Stretch film, 500 mm wide, is led round two free-running rollers in a pallet wrapper's film unit; this part is the surface it runs on. At each end it takes a plastic bearing cap, whose plug is 35.08 mm across and 17 mm long, behind a flange 40 mm across. The flanges' inner faces are 553 mm apart. The film pulls with up to 150 N on each side of the roller, so with 300 N at most. The roller must start and stop easily with the film, run true and not scratch it. At two a machine, 600 are needed a year.

Low inertia and a smooth surface matter here more than strength. Drawn 6063-T6 tube, 40 x 3 mm, offers both, and matches the caps' flanges, so the film meets no step.

With 300 N spread over its length it sags by about 0.16 mm and is stressed to 7 MPa. A thinner wall would carry that, but both ends are bored to 35 mm for the caps, and the 3 mm wall still leaves 2.5 mm there.

The lathe faces the tube to 553 mm and bores each end 18 mm deep, 1 mm more than the plug, so that the cap seats on its flange. Boring also makes the bearings run true to each other, which the drawn bore wouldn't. A 0.5 mm chamfer leads the plug in; its 0.08 mm of oversize holds it.

The model, in build123d:

```python
"""Idler tube."""

import math
from build123d import *

FRAME_H = 569
IDLER_TUBE = (40, 3)
IDLER_GAP = 5
IDLER_FLANGE = 3
IDLER_SEAT = (35, 18)


def sin(a):
    return math.sin(math.radians(a))


def tan(a):
    return math.tan(math.radians(a))


def outline(corners):
    """A face through corners (u, v), or (u, v, radius) where they are rounded."""
    turns = []
    for before, corner, after in zip(corners[-1:] + corners[:-1], corners, corners[1:] + corners[:1]):
        point, radius = Vector(*corner[:2]), corner[2] if len(corner) > 2 else 0
        back, on = ((Vector(*other[:2]) - point).normalized() for other in (before, after))
        half = back.get_angle(on) / 2
        turns.append((point + back * radius / tan(half), point + (back + on).normalized() * radius * (1 / sin(half) - 1), point + on * radius / tan(half)) if radius else (point,))
    edges = [Edge.make_three_point_arc(*turn) for turn in turns if len(turn) == 3]
    edges += [Edge.make_line(a[-1], b[0]) for a, b in zip(turns, turns[1:] + turns[:1]) if (a[-1] - b[0]).length > 1e-6]
    face = Face(Wire(edges))
    return face if face.normal_at().Z > 0 else -face


def turned(*corners):
    """Revolves a half section, given as (diameter, z), about z."""
    revolve(Plane.XZ * outline([(c[0] / 2, *c[1:]) for c in corners]), Axis.Z)


(d, wall), (seat, deep), length = IDLER_TUBE, IDLER_SEAT, FRAME_H - 2 * (IDLER_GAP + IDLER_FLANGE)
end = [(d - 2 * wall, deep), (seat, deep), (seat, 0.5), (seat + 1, 0), (d, 0)]
with BuildPart() as tube:  # bored for the caps
    turned(*end, *[(across, length - z) for across, z in end[::-1]])

result = tube.part
```
